A toothed belt links the front and rear wheel drives on each side of a pool robot. Design one pulley that serves on both of its shafts; it may be turned end for end.

The belt is HTD 5M, 9 mm wide, and each pulley has 14 teeth. Each shaft is 8 mm across with a flat that leaves 7 mm. Zero is the step where that flat begins. The pulley bears on the step and fills the shaft to 13 mm, where a pinion is clamped against it. The belt runs from 2 to 11 mm. The pinion's face may carry a moulding nib up to 0.5 mm high, 5.4 mm from the axis on the side of the flat.

The belt mustn't walk off either way. Torque reaches 1.1 N m in a jam, at 120 rpm, wet and unlubricated. Volume is 80,000 a year.

Acetal runs wet without grease and moulds the tooth form to size, so no cutting follows.

A pulley with two flanges would need a split mould round the teeth. One flange is enough here. It is 28 mm across and 1.5 mm thick, and the second pulley is fitted the other way round, so each stops the belt on one side. The toothed part is 11.5 mm long for the 9 mm belt and narrows by 0.6° a side away from the flange, for release.

At 1.1 N m the belt pulls with about 100 N (1.1 / 0.0111), shared by some seven teeth. Between the grooves and the bore there are still 4 mm of solid plastic.

The bore has a flat and is snug over its length. Its lead-ins spare the flat's side, where the shaft's step bears. A shallow pocket in each end clears the pinion's nib whichever way the pulley goes on.

The model, in build123d:

```python
"""Pulley."""

import math
from itertools import accumulate
from build123d import *

BELT_PITCH = 5
PULLEY_TEETH = 14
LEAST_DRAFT = 0.6
PULLEY_Y = 134.3
SLEEVE_Y = 147.3
PINION_GATE = (5.4, 0)  # the nib on the pinion's face, over the shaft's flat
SHAFT_D = 8
SHAFT_FLAT = 7


def sin(a):
    return math.sin(math.radians(a))


def cos(a):
    return math.cos(math.radians(a))


def tan(a):
    return math.tan(math.radians(a))


def polar(r, a, about=(0, 0)):
    return about[0] + r * cos(a), about[1] + r * sin(a)


PULLEY_R = PULLEY_TEETH * BELT_PITCH / (2 * math.pi)


def outline(*runs, steps=None):
    """A closed sketch. A point is a corner, a list of points a smooth curve, and a list of three an arc; lines join them. The sections of a loft share their curve's steps."""
    edges, ends = [], []
    for run in runs:
        points = [Vector(p) for p in (run if isinstance(run, list) else [run])]
        if len(points) > 1:
            edges.append(Edge.make_three_point_arc(*points) if len(points) == 3 else Edge.make_spline(points, parameters=steps and [0, *accumulate(steps)]))
        ends.append((points[0], points[-1]))
    edges += [Edge.make_line(a[1], b[0]) for a, b in zip(ends, ends[1:] + ends[:1]) if (a[1] - b[0]).length > 1e-6]
    face = Face(Wire.combine(edges)[0])
    return face if face.normal_at().Z > 0 else -face


def rounded(points, radius):
    face = outline(*points)
    return face.fillet_2d(radius, face.vertices())


def oblong(length, width, radius=0, at=(0, 0)):
    corners = [(at[0] + i * length / 2, at[1] + j * width / 2) for i, j in ((-1, -1), (1, -1), (1, 1), (-1, 1))]
    return rounded(corners, radius) if radius else outline(*corners)


def d_shape(d, flat, at=(0, 0)):
    """A shaft's section with its flat toward +x."""
    x = flat - d / 2
    y = math.sqrt(d * d / 4 - x * x)
    return outline([(at[0] + x, at[1] + y), (at[0] - d / 2, at[1]), (at[0] + x, at[1] - y)])


def prism(face, start, end, plane=Plane.XY, draft=0):
    """An extrusion from one height to another, which narrows by its draft on the way."""
    with BuildPart() as made:
        extrude(plane.offset(start) * face, amount=abs(end - start), dir=plane.z_dir * math.copysign(1, end - start))
    if not draft:
        return made.part.solid()
    walls = [f for f in made.faces() if abs(f.normal_at().dot(plane.z_dir)) < 0.01]
    return made.part.solid().draft(walls, Plane(plane.offset(start).origin, z_dir=plane.z_dir * math.copysign(1, end - start)), draft)


def post(d, start, end, at=(0, 0), plane=Plane.XY, draft=0):
    """A round boss or hole, d across at its start."""
    base = Plane(plane.from_local_coords((*at, start)), plane.x_dir, plane.z_dir * math.copysign(1, end - start))
    length = abs(end - start)
    return Solid.make_cone(d / 2, d / 2 - length * tan(draft), length, base) if draft else Solid.make_cylinder(d / 2, length, base)


def shaft_bore(start, end, snug=12):
    """The bore for a flatted shaft: snug all through, as here, or if it is over snug + 3 long, snug in its middle with draft beyond. Its lead-ins spare the flat, where the shaft's shoulder bears."""
    section, middle = d_shape(SHAFT_D + 0.03, SHAFT_FLAT + 0.03), (start + end) / 2
    shoulder = prism(oblong(SHAFT_D, 2 * SHAFT_D, at=(SHAFT_FLAT + 0.015, 0)), start, end)
    flares = [prism(section, middle + way * snug / 2, mouth_z, draft=-LEAST_DRAFT) for way, mouth_z in ((-1, start), (1, end)) if end - start > snug + 3]
    return [prism(section, start, end), *flares, *[post(SHAFT_D + 1.3, mouth_z, mouth_z + way * 0.8, draft=45) - shoulder for way, mouth_z in ((1, start), (-1, end))]]


def gate_pocket(z, way):
    """In a hub that a pinion is clamped against, this clears the vestige of the pinion's gate."""
    return post(3, z, z + way * 0.7, PINION_GATE, draft=30)


tip, step, length = PULLEY_R - 0.57, 360 / PULLEY_TEETH, SLEEVE_Y - PULLEY_Y  # HTD 5M
grooves = [[polar(tip, (k + 0.5) * step - 8.8), polar(tip - 2.2, (k + 0.5) * step), polar(tip, (k + 0.5) * step + 8.8)] for k in range(PULLEY_TEETH)]
teeth = outline(*grooves)
with BuildPart() as pulley:
    add([post(2 * tip + 7, 0, 1.5), prism(teeth.fillet_2d(0.4, teeth.vertices()), 1.5, length, draft=LEAST_DRAFT)])
    add([*shaft_bore(0, length), gate_pocket(0, 1), gate_pocket(length, -1)], mode=Mode.SUBTRACT)

result = pulley.part
```
